The pivot on which a toy robot's head turns by hand, without end, and stays where it is left. Heights are from the gap between torso and head, up positive, in mm.

- Below: two torso halves close round it. Their flat jaws stand 7.32 apart from −2.6 to −0.9, in a round opening of 8.6. Under the jaws there is room 11 across. The post must not turn here.
- Above: two head halves close round it with a split bore of 6.92, through a floor whose upper face is at 2.7 and whose underside is at about 0.3.
- Neither pair of halves can be tightened further on the post once its seam is shut.
- Load: 70 N pull on the head.
- Dry running against ABS, handled daily.
- 200,000 needed a year.

The head's bore can't be adjusted, so the post itself must give a little. I make it hollow: a 7 mm shank round a 4.6 mm bore leaves a wall of 1.2 mm. It is 0.08 mm larger than the head's bore, which gives the friction. Acetal slides dry on ABS, and at this volume it is moulded.

A flange at each end, 10.4 across and about 1.2 thick at its root, thinning to 1.0 at its rim, stops the head and torso pulling apart. At 70 N the shank's 22 mm² carries 3.2 MPa.

The foot is 8.4 mm across with two flats 7.4 apart, so the torso's jaws pinch it and keep it from turning. The upper ends of the flats rest on the jaws and carry the post. The foot's top stands at 0.2, just under the head's floor, which turns between it and the upper flange. The bore tapers slightly and is open at both ends, so one core pin draws out downward.

CAD program (FreeCAD, mm):

```python
"""Neck post. The torso's halves clamp its two flats, whose upper ends it rests on; the head turns between its step and its upper flange"""

import FreeCAD as App
import Part
from FreeCAD import Vector

GAP = 0.1
NECK_D = 7
NECK_BORE = 4.6
NECK_FLANGE_D = 10.4
NECK_FLANGE_T = 1.3
NECK_UP = 2.7
NECK_DOWN = 2.6
NECK_FOOT_D = 8.4
NECK_FOOT_TOP = 0.2
NECK_FLATS = 7.4
NECK_FLATS_L = 1.7
FACE_CONE = 0.15


def turned(profile):
    """The body of revolution of a profile of (along, radius) points."""
    points = [Vector(r, 0, a) for a, r in profile]
    face = Part.Face(Part.makePolygon(points + points[:1]))
    return face.revolve(Vector(0, 0, 0), Vector(0, 0, 1), 360)


r, foot, flange, bore, under = NECK_D / 2, NECK_FOOT_D / 2, NECK_FLANGE_D / 2, NECK_BORE / 2, -NECK_DOWN - GAP
post = turned([(under - NECK_FLANGE_T, bore + 0.1), (under - NECK_FLANGE_T + FACE_CONE, flange), (under - FACE_CONE, flange), (under, foot), (NECK_FOOT_TOP, foot), (NECK_FOOT_TOP + 0.05, r),
               (NECK_UP, r), (NECK_UP + FACE_CONE, flange), (NECK_UP + NECK_FLANGE_T - FACE_CONE, flange), (NECK_UP + NECK_FLANGE_T, bore - 0.1)])
for y in (-NECK_FLATS / 2 - 1, NECK_FLATS / 2):
    post = post.cut(Part.makeBox(NECK_FOOT_D, 1, NECK_FLATS_L + GAP, Vector(-foot, y, under)))

result = post
Part.show(result)
```
